A service hatch in wet surroundings is a flat stainless sheet, 520 x 440 x 2 mm and 3.6 kg, that is unscrewed and lifted away with both hands. Two handles stand upright on its face, 340 mm apart. Each must suit a gloved hand, bear a pull of 200 N when the hatch sticks, and stand no more than 60 mm off the sheet. Twelve a year.

A gloved hand needs about 100 mm of width and 40 mm of depth. A bow of 8 mm rod, 110 mm between the axes of its legs and 45 mm high to its axis, leaves 102 by 41 mm clear and stands 49 mm off the sheet.

Taken as a simple beam, 200 N at the middle gives 200 × 110 / 4 = 5.5 N·m, or about 109 MPa in 8 mm rod. Rod of 6 mm would reach 259 MPa and take a set.

It is stainless steel 304 rod with two bends of 16 mm radius, twice the rod's diameter, which bend without cracking and leave no sharp corner for the hand. Both ends are square and are welded to the hatch, so there are no screws to loosen or trap dirt.

CAD program (CadQuery, mm):

```python
"""Hatch handle."""

import cadquery as cq

HANDLE_L = 110
HANDLE_H = 45
HANDLE_D = 8
HANDLE_R = 16

path = (
    cq.Workplane("YZ")
    .moveTo(-HANDLE_L / 2, 0)
    .lineTo(-HANDLE_L / 2, HANDLE_H - HANDLE_R)
    .tangentArcPoint((-HANDLE_L / 2 + HANDLE_R, HANDLE_H), relative=False)
    .lineTo(HANDLE_L / 2 - HANDLE_R, HANDLE_H)
    .tangentArcPoint((HANDLE_L / 2, HANDLE_H - HANDLE_R), relative=False)
    .lineTo(HANDLE_L / 2, 0)
)

result = (
    cq.Workplane("XY", origin=(0, -HANDLE_L / 2, 0))
    .circle(HANDLE_D / 2)
    .sweep(path)
)
```
